The base of a stair climber holds a motor, gearbox and batteries between two side rails. This piece is the roof of its cover. Places are from the front of the cover (x), the base's middle (y) and the floor (z); the rails' tips stand out 26 mm ahead of the cover.

- It joins upright side sheets whose inner faces are at y ±147, and a rounded front sheet of 62 mm radius.
- Below it: rails up to z 169; a motor flange 140 mm across, centred at y 0, z 133; batteries from x 394 to 591, 151 mm wide, lifted out upward.
- Two hinge eyes stand up to z 204 from x 594 on.
- A separate hatch closes the way to the batteries. One M5 knob at x 304, y 0 holds it.
- Wet shoes and splashes; 300 a year; little money for tooling.

The motor's flange reaches z 203, but the rails only 169. A flat roof would be high all over, so I fold a ridge: shoulders at z 172, rising from y ±87 to a flat top at z 206 between y ±43. This clears flange and rails by 2 mm each.

Four parallel folds in 1 mm DC01 need only a laser and a press brake, and they stiffen the sheet. Its edges meet the side and front sheets for welding, and the cover is then coated.

The roof ends at x 588, 6 mm short of the hinge eyes. From x 338 back it is open over y ±78, so the batteries pass with 2.5 mm on each side. The edges of this opening lie on the slopes, about 7 mm above the shoulders, so water on the shoulders does not run in. A 6.4 mm hole at x 304 takes a pressed-in M5 nut for the knob.

The part in CadQuery (millimetres):

```python
"""Cover top."""

import math
import cadquery as cq

SKIN = 1
HALF = 148  # over the cover
SKIRT_OUT = HALF - SKIN
SHOULDER_Z, RIDGE_Z, SHOULDER_Y, RIDGE_Y, COVER_END, COVER_R = 172, 206, 87, 43, 588, 2
NOSE_Z = 100
NOSE_R = 62
OPENING = (338, 78)  # under the hatch
HATCH_KNOB = 304


def under_ridge(depth):
    """All that lies deeper than this under the cover's top."""
    drop = depth * math.tan(math.atan2(RIDGE_Z - SHOULDER_Z, SHOULDER_Y - RIDGE_Y) / 2)
    shoulder_y, shoulder_z = SHOULDER_Y - drop, SHOULDER_Z - depth
    half = [(SKIRT_OUT, NOSE_Z), (SKIRT_OUT, shoulder_z), (shoulder_y, shoulder_z), (RIDGE_Y - drop, RIDGE_Z - depth)]
    return (
        cq.Workplane("YZ")
        .polyline(half + [(-y, z) for y, z in half[::-1]])
        .close()
        .extrude(COVER_END)
        .edges("|X and >Z")
        .fillet(COVER_R + SKIN - depth)
        .edges(cq.selectors.BoxSelector((1, -shoulder_y - 1, shoulder_z - 1), (COVER_END - 1, shoulder_y + 1, shoulder_z + 1)))
        .fillet(COVER_R + depth)
    )


def cover_room():
    """The inside of the cover: the ridge runs out in a round nose."""
    r = NOSE_R - SKIN
    nose_z = RIDGE_Z - NOSE_R
    slant = r * math.sqrt(0.5)
    side = (
        cq.Workplane("XZ")
        .moveTo(SKIN, 0)
        .lineTo(COVER_END, 0)
        .lineTo(COVER_END, RIDGE_Z + 9)
        .lineTo(NOSE_R, RIDGE_Z + 9)
        .lineTo(NOSE_R, nose_z + r)
        .threePointArc((NOSE_R - slant, nose_z + slant), (SKIN, nose_z))
        .close()
        .extrude(HALF, both=True)
    )
    return side.intersect(under_ridge(SKIN))


def upper_faces(solid):
    return solid.faces().filter(lambda f: f.normalAt().z > 0.7 and abs(f.normalAt().x) < 1e-6).vals()


def sheet_on(faces):
    sheets = [f.thicken(SKIN) for f in faces]
    return cq.Workplane(obj=sheets[0].fuse(*sheets[1:]).clean())


x, y = OPENING
room = cover_room().cut(
    cq.Workplane("XY").moveTo(x, -y).rect(COVER_END + 1 - x, 2 * y, centered=False).extrude(RIDGE_Z)
)
top = sheet_on(upper_faces(room)).cut(
    cq.Workplane("XY").moveTo(HATCH_KNOB, 0).circle(3.2).extrude(RIDGE_Z + 9)  # self-clinching nut
)

result = top
```
